At each wing tip stands a fin that steadies the drone in flight and serves as its landing leg. It is glued to the tip rib, which reaches from z 72 to z 338 and is at most about 59 thick, and clamped between it and a fairing outside it. Three M4 screws pass through at (y, z) = (0, 316) and (±18, 292), and a 4.2 mm thruster cable at (0, 248), where the tip rib has an 8 mm hole.

The foot stands on the ground at z = 0. With the centre of mass at z 446, the drone must not topple on a deck tilted by 10°. A hard landing puts 165 N upwards on one fin, at mid-foot or 179 out towards a corner. The rack allows 450 across the feet. Salt water and grit; 80 a year.

A flat triangle gives a wide foot and little area high up. I laser-cut it from 1.5 mm aluminium 6061-T6 and paint it; no tooling is needed.

The sides would meet the ground 406 mm apart. With 12 mm corner radii the fin is 389 mm wide, inside the rack's 450, and its flat foot reaches 182 mm each way. It topples at atan(182/446) = 22°. The top is rounded to 18 mm and ends at z 338, level with the tip rib.

In its own plane the plate is hardly stressed: 165 N at 179 mm out gives at most 2.2 MPa, at y 155, where the plate is 84 mm high: 165 × 24/(1.5 × 84²/6). Sideways buckling of the corner decides the thickness. I estimate 240 N, still to be tested.

The cable hole is 13 mm, so the cable rests in the rib's 8 mm hole, 2.5 mm clear of the metal edge.

The model, in CadQuery:

```python
"""Fin, drawn flat: x here is the brief's y, and y is its z, up from the ground; the thickness lies evenly about z = 0."""

import cadquery as cq

GROMMET_HOLE = 8
TIP_CABLE = (0, 248)
FIN_T, FIN_HALF, FIN_APEX, FIN_NOSE_R, FIN_FOOT_R = 1.5, 203, 356, 18, 12
FIN_CABLE_HOLE = GROMMET_HOLE + 5  # the cable bears on the nylon tip rib, clear of the fin's edge
FAIRING_SCREWS = [(0, 316), (-18, 292), (18, 292)]  # y, z
CLEAR = {2.2: 2.5, 2.9: 3.2, 3: 3.4, 4: 4.5}

result = (
    cq.Workplane("XY")
    .polyline([(-FIN_HALF, 0), (FIN_HALF, 0), (0, FIN_APEX)])
    .close()
    .extrude(FIN_T / 2, both=True)
    .edges("|Z").edges("<Y").fillet(FIN_FOOT_R)
    .edges("|Z").edges(">Y").fillet(FIN_NOSE_R)
    .faces(">Z").workplane(origin=(0, 0, 0))
    .pushPoints(FAIRING_SCREWS).hole(CLEAR[4])
    .pushPoints([TIP_CABLE]).hole(FIN_CABLE_HOLE)
)
```
